- The roof closes a steel tower on a tracked carrier and holds up a control box on a post, plus two lifting handles.
- Datum: the roof's back edge, on the centreline.
- Underneath: side plates 396 mm apart over their outsides; a cross tube from 8 to 38 mm; a second one whose near edge is at 205 mm.
- On top: a 60 mm square post centred at 135 mm. Nine cables pass up it through a grommet made for a 40 mm hole.
- Handle stems, 34 mm tube, at 128 mm and 155 mm to each side. They lean 27 degrees outward, which puts the handles 59 mm outside the stems' feet.
- Loads: 300 N toward the front, 376 mm above the roof; 800 N upward at each handle.
- Rain and spray. 25 a year.

The post's foot is the hard spot. The push gives 300 x 376 mm = 113 N m, which must bend the plate between the two cross tubes, 167 mm apart. If half of it goes each way through a strip 100 mm wide, 4 mm plate sees about 211 MPa. At 3 mm it would be 375, beyond even S355. So I take 4 mm in S355 and need no ribs. A handle's pull puts 800 x 59 mm = 47 N m into its stem's foot, under half of the post's.

The plate is laser-cut flat, 213 x 396 mm. It covers both side plates and laps 8 mm onto the front tube, which leaves a ledge for the weld.

The 40 mm cable hole lies inside the post. A 6 mm hole under each handle stem vents the closed tube. Two further 10 mm holes, at 170 mm, are shut with rubber plugs.

The part in build123d (millimetres):

```python
"""Tower roof, its underside at z = 0. Its back edge is at x = 110, so x here is 110 more than the distance from that edge; +x is toward the front."""

from build123d import *

RAIL = 40
RAIL_Y = 218
TOWER_X = 336
TOWER_HALF = RAIL_Y - RAIL / 2
ROOF_T = 4
BEAM_PROUD, ROOF_LAP = 9, 8  # the front top tube runs through, over the wall and ahead of it; the roof laps onto its back edge
ROOF_X = 110
TOP_W = 30
TOP_X = (133, TOWER_X + BEAM_PROUD - TOP_W / 2)
POST_X = 245
CABLE_HOLE = 40
PLUGGED_X, PLUGGED_HOLE = 280, 10
HANDLE_X = 238
STEM_Y = 155
SIDES = (-1, 1)

with BuildPart() as roof:
    with BuildSketch():
        with Locations((ROOF_X, 0)):
            Rectangle(TOP_X[1] - TOP_W / 2 + ROOF_LAP - ROOF_X, 2 * TOWER_HALF, align=(Align.MIN, Align.CENTER))
        with Locations((POST_X, 0)):
            Circle(CABLE_HOLE / 2, mode=Mode.SUBTRACT)
        with Locations(*[(HANDLE_X, s * STEM_Y) for s in SIDES]):
            Circle(3, mode=Mode.SUBTRACT)  # vents the handle's stem
        with Locations(*[(PLUGGED_X, s * STEM_Y) for s in SIDES]):
            Circle(PLUGGED_HOLE / 2, mode=Mode.SUBTRACT)
    extrude(amount=ROOF_T)

result = roof.part
```
